If control fails, a robot's turning base must be caught just beyond its normal travel. This part is the fixed core of that stop.

- It stands upright on an iron casting, 147 mm from the turning axis. Below the mounting face the iron is solid for 56 mm.
- A rubber cap covers it. Cap and core together are 28 mm in diameter and 35 mm high, with at least 3 mm of rubber at the side and on top.
- The moving lug strikes from 21 mm above the mounting face upward.
- The motor can push with 1,190 Nm about the axis; the stop must hold that undamaged.
- The base turns at up to 245° a second, with a load of 10 kg up to 1.7 m from the axis.
- In a harder crash it must yield visibly without breaking off, spare the casting, and be renewable.
- 400 a year.

Motor torque gives 1,190 / 0.147 = 8.1 kN at the lug. The pin must stay straight under that, yet bend in a crash.

The cap leaves room for a 22 mm core that ends 32 mm above the face. The lug then touches it between 21 and 32 mm, so the lever is about 26.5 mm. At 8.1 kN the bending stress is 215 Nm / 1,040 mm³ = 206 N/mm², far below the 750 N/mm² at which the chosen steel yields: 42CrMo4, quenched and tempered. The full section gives way at about 50 kN, well before it would shear.

So it bends before it breaks. The pin is a plain turned cylinder, 21.96 mm in diameter and 80 mm long, of which 48 mm stand below the mounting face. Without a shoulder or groove it has no notch where a crack could start. Zinc plating protects it; the plated pin is baked, because hydrogen from the bath can make steel this strong brittle. Retaining compound holds it in a hole reamed to 22 mm; heat softens the compound, so that a bent pin can be drawn and renewed.

Full speed sets the steel. At 245° a second, 10 kg at 1.7 m carry 264 J, and the stretched arm itself, at roughly 50 kg m², about 460 J more. The lug can ride over the pin once that leans 49°, or 0.855 rad. By then the lug has moved 24 mm, and the motor has added 8.1 kN × 24 mm = 195 J. That makes about 915 J. Unhardened C45 would absorb only 540 Nm × 0.855 = 460 J. The tempered steel can absorb 1,324 Nm × 0.855 = 1,130 J, and stops the arm at a lean of about 37°.

As the pin leans, the lug's lower edge carries the whole force, 21 mm up: 1,324 Nm / 21 mm = 63 kN. In a hole 40 mm deep that would press the iron to about 310 N/mm², and common ductile iron yields at about 250. At 48 mm it is 240, so the casting's designer is asked for a hole 8 mm deeper, for which the 56 mm of iron have room.

The moving lug is cast in aluminium and only some 10 mm high where it meets the pin. It would shear at under 40 kN, before the pin bends. Its designer is asked for a steel lug, at least 20 mm high there, that bears 110 kN, because the pin hardens as it bends. Without it the stop doesn't hold at full speed.

The steel can harden up to its tensile strength, 1,000 to 1,200 N/mm². That helps to brake, but the force can then reach 1,200 N/mm² × 1,765 mm³ / 21 mm = 101 kN, which would press the iron to about 385 N/mm². So the casting's designer is also asked for a steel bush round the pin, 36 mm in outer diameter, in a boss widened to suit. It brings the iron to 385 × 22 / 36 = 235 N/mm². That still leaves little to spare, and bent that far the pin may crack. Crash tests at full speed and load, with the steel lug and the bush, must settle this before the series is made. Until then, the space beyond the stop must be guarded as if the stop weren't there.

The model, in FreeCAD:

```python
"""Stop pin, upright along z. z = 0 is its lower end, 48 mm below the mounting face."""

import FreeCAD as App
import Part
from FreeCAD import Vector

LEAD = 0.5  # lead-in chamfers
PLAY = 0.04  # off the diameter of a spigot
STOP_D = 28
STOP_HEIGHT = 35
STOP_PIN_D, STOP_SOCKET = 22, 48  # tempered 42CrMo4, set deep to spare the iron; in a crash the pin bends, and is renewed

STOP_WALL = (STOP_D - STOP_PIN_D) / 2  # of the rubber cap

pin = Part.makeCylinder((STOP_PIN_D - PLAY) / 2, STOP_SOCKET + STOP_HEIGHT - STOP_WALL)
result = pin.makeChamfer(LEAD, [e for e in pin.Edges if isinstance(e.Curve, Part.Circle)])
Part.show(result)
```
